The door of a 2,450 MHz microwave oven has a flat plate with a ring of 5 mm slots, and behind it a rectangular cover that is 267 x 154 mm inside and 30 mm deep. This part stands between plate and cover and forms the inner wall of a channel that runs unbroken round the door, so that waves entering the slots are cancelled; the slots' centre lines form a rectangle of 256 x 143 mm, centred in the cover, and should lie in the middle of the channel. Steam and cleaning agents reach the door, and 200 are needed a year.

The slot lines lie 5.5 mm inside the cover's walls. To centre them, the channel must be 11 mm wide on all four sides, which makes this part 245 x 132 mm outside.

Its depth follows from the wave: 122 mm in air, so a quarter is 30.6 mm. The cover gives 30 mm, and I let the part fill all of it. Its floor then lies on the cover's floor, and the channel has no way across behind the wall.

Four loose strips would have to be set and held square for welding. A shallow pan holds all four walls in place by itself, so I laser cut and fold one from 1 mm stainless steel, weld its open side to the door plate and passivate it. Walls that are only as long as their bends stop 2 mm short of each corner and leave a slit of 1.4 mm there, with a notch of 2 x 2 mm in the floor. Such slits break the channel's inner wall, and let steam and cleaning agents into the pan. So I run the walls on beyond their bends until they meet, and have all four corners welded shut over their full height, notch included, before the pan goes onto the door plate. The welds are dressed flush on the floor and on the rim, so that the pan still lies flat on cover and door plate. The model shows the corners welded. How well the channel seals has to be measured on the finished door.

The model, in FreeCAD:

```python
"""Inner choke.

Drawn about the middle of the door plate's lower edge: x across, y up, z from the plate toward the cover's floor.
The pan's open side lies on the plate at z = 2.3, and its middle is at y = 80.
"""

import FreeCAD as App
import Part
from FreeCAD import Vector


def about(middle, size):
    return (middle - size / 2, middle + size / 2)


def onward(start, size):
    return (min(start, start + size), max(start, start + size))


def inset(span, by):
    return (span[0] + by, span[1] - by)


def length(span):
    return span[1] - span[0]


CAVITY_T = 1
GATE_T = 2
GATE_H = 160
GATE_PLAY = 0.3
GUIDE_LAP = 8
OVEN_GATE_W = 289
CHOKE_DEEP = 30
CHOKE_W = 12
CHOKE_MARGIN = 2


def block(x, y, z):
    return Part.makeBox(length(x), length(y), length(z), Vector(x[0], y[0], z[0]))


def rounded(x, y, z, r, along):
    """A block whose two high edges in z that run along the given direction have radius r."""
    solid = block(x, y, z)
    edges = [e for e in solid.Edges
             if abs(e.CenterOfMass.z - z[1]) < 1e-6
             and abs(e.tangentAt(e.FirstParameter).dot(along)) > 0.99]
    return solid.makeFillet(r, edges)


def pan(t, x, y, z):
    """An open box of that outside size: the floor is the high face in z, and the four sides are bent from it with inside radius t."""
    outer = 2 * t
    run_x, run_y = inset(x, outer), inset(y, outer)
    under = (z[0], z[1] - t)
    along_x, along_y = Vector(1, 0, 0), Vector(0, 1, 0)
    x_sides = rounded(x, run_y, z, outer, along_y).cut(rounded(inset(x, t), run_y, under, t, along_y))
    y_sides = rounded(run_x, y, z, outer, along_x).cut(rounded(run_x, inset(y, t), under, t, along_x))
    return [x_sides, y_sides]


def welded_corners(t, x, y, z):
    """Runs the walls of a pan, whose floor is its high face in z, out to the corners, and fills the notches in the floor with weld."""
    outer = 2 * t
    straight, bend = (z[0], z[1] - outer), (z[1] - outer, z[1])

    def ends(span, size):
        return (onward(span[0], size), onward(span[1], -size))

    walls = block(x, y, straight).cut(block(inset(x, t), inset(y, t), straight))
    return [walls] + [block(u, v, bend) for u in ends(x, outer) for v in ends(y, outer)]


def gate_pan(t, wide, margin, deep):
    x, y, z = about(0, wide - 2 * GUIDE_LAP - 2 * margin), inset((0, GATE_H), margin), onward(GATE_PLAY + GATE_T, deep)
    parts = pan(t, x, y, z)
    parts += welded_corners(t, x, y, z)  # the channel's inner wall must be unbroken
    return parts[0].multiFuse(parts[1:]).removeSplitter()


result = gate_pan(CAVITY_T, OVEN_GATE_W, CHOKE_MARGIN + CHOKE_W, CHOKE_DEEP)
Part.show(result)
```
